This piece joins a conveyor's frame to the top of its leg. There are two legs to a machine, so 600 a year.

Take the leg's axis as zero. Below is a round stainless post, 50.8 mm across with a 1.5 mm wall, to be welded on. Its lower end is already closed by the tube it stands on. Above are two flat flanges of the frame, one on each side, which cover 45 to 70 mm from the axis across the conveyor. They have M6 nuts on their upper side, at ±57 mm across and ±43 mm along. Nothing should show past the frame's outer faces at 70 mm.

The leg carries about 500 N, and a control box that hangs out behind can put nearly all of it on one side. It is wiped wet.

Two flat seats and a square-cut post need only a flat plate, laser-cut from 304 so that it welds to a stainless post and stands the wiping.

It measures 108 x 134 mm. That leaves 10 to 11 mm from each screw's centre to the edge and keeps the plate 3 mm inside the frame's faces. The four holes are 6.6 mm for M6.

The thickness follows from bending between screws and post. One side can bring 500 N, 31.6 mm from the tube's wall. If only a strip as wide as the post carries it, 4 mm gives 500 · 31.6 / (50.8 · 4² / 6) = 117 MPa. At 2 mm it would be 466 MPa, above the yield of 304.

A 30 mm hole in the middle opens into the post. Without it the post would be shut at both ends, and hot gas would blow through the last of the weld.

Once welded, though, the hole lies open under the conveyor's chain, and the post has no drain: drips from wiping would run in and stay there. So each plate gets a soft rubber plug for a 30 mm hole in 4 mm plate, pushed in from above when the weld is cold, before the leg is screwed to the frame. Its rim may be up to 40 mm across, which leaves 25 mm to the flanges on either side.

CAD program (OpenSCAD, mm):

```openscad
// Leg plate.

$fn = 96;

LEG_PLATE_T = 4;
LEG_BOLTS = [86, 114];
SIDES = [-1, 1];
eps = 0.01;

module grid(dx, dy) {
    for (i = SIDES, j = SIDES)
        translate([i * dx / 2, j * dy / 2])
            children();
}

module rectangle_rounded(width, height, r) {
    offset(r = r)
        square([width - 2 * r, height - 2 * r], center = true);
}

module leg_plate() {
    linear_extrude(LEG_PLATE_T)
        difference() {
            rectangle_rounded(LEG_BOLTS[0] + 22, LEG_BOLTS[1] + 20, 6);
            grid(LEG_BOLTS[0], LEG_BOLTS[1])
                circle(3.3);
            circle(15);  // vents the post during welding, then takes a rubber plug
        }
}

leg_plate();
```
